Part: the cover over the elbow belt of a robot's upper arm. Yearly need: 400.

Take the elbow axis as datum, with x forward, y toward the arm's upper end and z outward. The cast rim is at z = 58. Its outline runs round R49 at (0, −1) and R47 at (−2, −111.5), straight behind and hollow in front (R201.5). It has M4 threads, 9.5 deep, at (0, 43), (42, 10), (36, −54), (39.5, −121.5), (−2, −153.5), (−42.5, −119.5), (−43.5, −53) and (−42, 10). A 1 mm gasket is squeezed to 0.8.

Pulleys of 48 and 38 mm pitch diameter turn at (0, 0) and (−2, −112.4); the first reaches z = 73, the second has 42 mm flanges that reach 73.4, and the motor's shaft ends at 73.5. The 9 mm belt fills z = 62.5 to 71.5 and can wander 0.7 mm. Stay inside z = 90.

A name plate needs two M3 threads, 25 mm apart, at y = −54. Dust protection is IP40.

The belt decides this cover. Its face must clear the pulleys, yet the name plate's threads need depth in the same place.

The crown tops out at z = 79. With a 2.4 mm wall, the inside stays at least 0.8 mm above the pulleys and 1.6 mm above the shaft's end. An M3 insert needs a boss that reaches down to z = 72.4, and a wandering belt comes up to 72.2. Over a belt run, near x = −20, the boss would reach 72.0 and rub. I therefore put the bosses at x = −13.5 and 11.5, between the two runs, with over 2 mm to the teeth on each side.

At 400 a year, ABS is injection moulded and painted. The sides have 3° of draft. Eight 7 mm feet reach through the gasket to the casting, so the M4 screws clamp plastic on metal and the gasket stops at 0.8 mm.

CAD program (build123d, mm):

```python
"""Left arm cover.

It is drawn as a right-hand cover and mirrored at the end, so its outside faces -z: the brief's z is reversed here, x and y are the same.
"""

import math
from functools import cache
from typing import NamedTuple
from build123d import *

DRAFT = 1.5
LEAN = math.tan(math.radians(DRAFT))
CLEAR = {3: 3.4, 4: 4.5, 5: 5.5, 6: 6.6}
HEAD = {3: (5.5, 2.5), 4: (7, 3), 5: (8.5, 4), 6: (10, 5)}  # ISO 4762: head diameter, key
GASKET, GASKET_GAP = 1, 0.8  # free, and squeezed as far as the covers' feet allow
COVER_WALL, COVER_SEAT, COVER_DRAFT = 2.4, 3.2, 3
INSERT_D = 4
INSERT_LENGTH = 4
SHOULDER_CROWN = (83, -4, -75, 450, 1400)  # top, its x and y, radius across, radius along
SHOULDER_INSERTS = [(-13, -49), (13, -49)]
ARM_RIM = 58
ARM_CROWN, ARM_COVER_EDGE = (79, 0, -58, 260, 1400), 6
ARM_SCREWS = [(0, 43), (42, 10), (36, -54), (39.5, -121.5), (-2, -153.5), (-42.5, -119.5), (-43.5, -53), (-42, 10)]
ARM_INSERTS = [(-20, -54), (5, -54)]
LEFT_INSERTS_AHEAD = 6.5  # the left cover's inserts stand between the runs of the elbow belt
LEFT_ARM_INSERTS = [(x + LEFT_INSERTS_AHEAD, y) for x, y in ARM_INSERTS]


def cheek_outline(flare=0):
    return [(0, -1, 50.5), (-2, -111.5 - flare, 48.5), -200]


PORT_D = 16
PORT_DEPTH = 3.5
PORT_HOLE, PORT_FLOOR = 11, 2.5  # for covers with a plugged port; this one has none


def blend(a, b, radius):
    """The round of this radius that touches the rounds a and b."""
    span, p, q = math.dist(a[:2], b[:2]), abs(radius - a[2]), abs(radius - b[2])
    along = (p * p - q * q + span * span) / (2 * span)
    aside = math.copysign(math.sqrt(p * p - along * along), radius)
    ux, uy = (b[0] - a[0]) / span, (b[1] - a[1]) / span
    return a[0] + ux * along - uy * aside, a[1] + uy * along + ux * aside, radius


def outline(rounds, inset=0.0, z=0.0):
    """The taut line round these rounds: arcs, and the tangents between them."""
    rounds = [c if isinstance(c, tuple) else blend(rounds[k - 1], rounds[(k + 1) % len(rounds)], c) for k, c in enumerate(rounds)]
    rounds = [(Vector(x, y, z), r - inset) for x, y, r in rounds]
    if len(rounds) == 1:
        return Wire.make_circle(rounds[0][1], Plane(rounds[0][0]))
    pairs, normals, edges = list(zip(rounds, rounds[1:] + rounds[:1])), [], []
    for (a, ra), (b, rb) in pairs:
        way, s = (b - a).normalized(), (ra - rb) / (b - a).length
        normals.append(way * s + Vector(way.Y, -way.X) * (math.sqrt(1 - s * s) if abs(s) < 1 - 1e-9 else 0))
    for k, ((a, ra), (b, rb)) in enumerate(pairs):
        before, after = normals[k - 1], normals[k]
        edges.append(Edge.make_tangent_arc(a + before * ra, Vector(-before.Y, before.X), a + after * ra))
        if (a + after * ra - b - after * rb).length > 1e-5:
            edges.append(Edge.make_line(a + after * ra, b + after * rb))
    return Wire(edges)


def prism(rounds, z0, z1, inset=0.0, taper=0.0):
    """The outline drawn from z0 to z1, narrowing by this many degrees."""
    with BuildPart() as solid:
        extrude(Face(outline(rounds, inset)), amount=abs(z1 - z0), taper=taper)
    return Pos(0, 0, z0) * (solid.part if z1 > z0 else solid.part.mirror(Plane.XY))


def rod(d, z0, z1, at=(0, 0), taper=0.0):
    plane, height = Plane((*at, z0), z_dir=(0, 0, z1 - z0)), abs(z1 - z0)
    return Solid.make_cone(d / 2, d / 2 - height * math.tan(math.radians(taper)), height, plane) if taper else Solid.make_cylinder(d / 2, height, plane)


def crown_height(shape, point):
    top, x, y, radius_across, radius_along = shape
    return top - radius_across + math.sqrt(radius_across ** 2 - (point[0] - x) ** 2) - (point[1] - y) ** 2 / (2 * radius_along)


def crown(shape, inset=0.0):
    """All that lies under a face that is curved both ways."""
    sections = []
    for y in (shape[2] - 150, shape[2], shape[2] + 150):
        a, b, c = (Vector(x, y, crown_height(shape, (x, y)) - inset) for x in (shape[1] - 100, shape[1], shape[1] + 100))
        sections.append(Wire([Edge.make_three_point_arc(a, b, c), *Wire.make_polygon([c, (c.X, y, 0), (a.X, y, 0), a], close=False).edges()]))
    return Solid.make_loft(sections)


class Cover(NamedTuple):
    """A right-hand cover: what the cavity forms, what the core forms, the z at which they part, its feet, and the room for these in its gasket."""
    outside: Part
    room: Part
    rim: float
    feet: list
    notches: list


def crowned(rounds, rim, top, edge, inset=0.0):
    base = rim + GASKET_GAP - bool(inset)
    with BuildPart() as solid:
        add(prism(rounds, base, base + 26, rim * LEAN + inset, COVER_DRAFT))
        add(crown(top, inset), mode=Mode.INTERSECT)
        fillet(solid.faces().sort_by(Axis.Z)[-1].edges(), edge - inset)
    return solid.part


def dressed(outside, room, rim, top, screws, m, inserts, port=None):
    """Adds the screw pockets with the feet that their screws clamp, the insert bosses and, where one is given, a port."""
    base, pocket = rim + GASKET_GAP, HEAD[m][0] / 2 + 0.5
    edge = outside.faces().sort_by(Axis.Z)[0].outer_wire()
    ends = [Vector(*p, base) + (edge.closest_points(Vertex(*p, base))[0] - Vector(*p, base)).normalized() * 14 for p in screws]

    def notches(radius, z):
        grown = radius + (top + 1 - z) * math.tan(math.radians(2))
        return [prism([(*p, grown), (end.X, end.Y, grown)], top + 1, z, taper=2) for p, end in zip(screws, ends)]

    with BuildPart() as cavity:
        add(outside)
        add(notches(pocket, base + COVER_SEAT), mode=Mode.SUBTRACT)
        add([rod(INSERT_D, top + 1, z - INSERT_LENGTH - 0.3, (x, y)) for x, y, z in inserts], mode=Mode.SUBTRACT)
        if port:
            add([rod(PORT_D + 0.3, top + 1, top - PORT_DEPTH, port, 1), rod(PORT_HOLE + 0.1, top - PORT_DEPTH, top - PORT_DEPTH - PORT_FLOOR, port, 1)], mode=Mode.SUBTRACT)
    with BuildPart() as core:
        add(room)
        add(notches(pocket + 1.8, base - 2), mode=Mode.SUBTRACT)
        add([rod(8, top, z - INSERT_LENGTH - 1.9, (x, y), 2) for x, y, z in inserts], mode=Mode.SUBTRACT)
        if port:
            add(rod(PORT_D + 4, top, top - PORT_DEPTH - PORT_FLOOR, port, 2), mode=Mode.SUBTRACT)
        add([rod(CLEAR[m], base - 1, base + COVER_SEAT, p) for p in screws])
    return Cover(cavity.part, core.part, base, [rod(HEAD[m][0], base, rim, p, COVER_DRAFT) for p in screws],
                 [prism([(*p, pocket - 0.3), (end.X, end.Y, pocket - 0.3)], 0, GASKET) for p, end in zip(screws, ends)])


INSERT_SUNK = 0.3
SHOULDER_BOSSES, ARM_BOSSES, LEFT_ARM_BOSSES = ([(*p, crown_height(shape, p) - INSERT_SUNK) for p in points]
                                                for shape, points in ((SHOULDER_CROWN, SHOULDER_INSERTS), (ARM_CROWN, ARM_INSERTS), (ARM_CROWN, LEFT_ARM_INSERTS)))


def arm_lid(bosses):
    shape = (cheek_outline(), ARM_RIM, ARM_CROWN, ARM_COVER_EDGE)
    return dressed(crowned(*shape), crowned(*shape, COVER_WALL), ARM_RIM, ARM_CROWN[0], ARM_SCREWS, 4, bosses)


@cache
def arm_belt_cover():
    return arm_lid(LEFT_ARM_BOSSES)


@cache
def shell(cover):
    with BuildPart() as moulding:
        add([cover().outside, *cover().feet])
        add(cover().room, mode=Mode.SUBTRACT)
    return moulding.part


cover = arm_belt_cover

with BuildPart() as moulding:
    add(shell(cover))
    mirror(about=Plane.XY, mode=Mode.REPLACE)

result = moulding.part
```
